An unmanned spraying helicopter of 34 kg stands on two of these runners.

- Datum: the runner's axis, 8 mm above the ground, level with the rotor mast.
- Legs: 304 stainless tube, 16 × 1, at 143 mm ahead of and behind the datum. They lean inward by 22°. Their feet are notched to a 16.25 mm saddle that sits on the runner.
- Ends: open, each closed after welding by a pressed-in ribbed plug for 16 × 1 tube, which keeps mud and chemicals out of the bore.
- Ground contact: at least 90 mm behind the rear leg and 50 mm ahead of the front one.
- The front must not dig in on rough tracks. Room there: 320 mm ahead of the datum, 70 mm above the ground.
- Load: a tail-low landing puts 250 N upward on the rear end of each runner.
- Mud, water and crop chemicals.
- 200 a year.

The legs' saddles call for a round runner of 16 mm. I use 304 tube with a 1 mm wall: it matches the legs, so the joints can be TIG-welded, and it needs no paint against the chemicals.

The straight part starts 250 mm behind the datum, 107 mm past the rear leg. In a tail-low landing that overhang bends with 250 × 107 = 26,750 N mm. The tube's section modulus is 166 mm³, so it sees 161 MPa, below the roughly 210 MPa at which annealed 304 yields. From about 325 N upward the heel would stay bent.

In front, one bend of 40 mm radius turns the tube up by 29°. The flat ends 59 mm ahead of the front leg, and the tip's axis rises 40 mm, enough to ride over ruts. With a single bend in one plane, left and right are the same piece.

The model, in FreeCAD:

```python
"""Skid."""

import math
import FreeCAD as App
import Part
from FreeCAD import Vector

TUBE_D = 16
TUBE_WALL = 1
SKID_REAR = -250
SKID_KNEE = 212
SKID_TIP = 82
SKID_RISE = 29
SKID_BEND = 40


def bent_tube(points, radius, d, wall):
    start, knee, end = points
    back = (start - knee).normalize()
    ahead = (end - knee).normalize()
    inward = (back + ahead).normalize()
    half = back.getAngle(ahead) / 2

    # the bend is tangent to both legs
    bend_start = knee + back * (radius / math.tan(half))
    bend_mid = knee + inward * (radius / math.sin(half) - radius)
    bend_end = knee + ahead * (radius / math.tan(half))
    path = Part.Wire([
        Part.LineSegment(start, bend_start).toShape(),
        Part.Arc(bend_start, bend_mid, bend_end).toShape(),
        Part.LineSegment(bend_end, end).toShape(),
    ])

    outer = Part.Wire(Part.makeCircle(d / 2, start, knee - start))
    inner = Part.Wire(Part.makeCircle(d / 2 - wall, start, knee - start))
    return path.makePipeShell([outer], True, False).cut(path.makePipeShell([inner], True, False))


SKID = [
    Vector(SKID_REAR, 0, 0),
    Vector(SKID_KNEE, 0, 0),
    Vector(SKID_KNEE + SKID_TIP * math.cos(math.radians(SKID_RISE)), 0, SKID_TIP * math.sin(math.radians(SKID_RISE))),
]


def make_skid():
    return bent_tube(SKID, SKID_BEND, TUBE_D, TUBE_WALL)


result = make_skid()
Part.show(result)
```
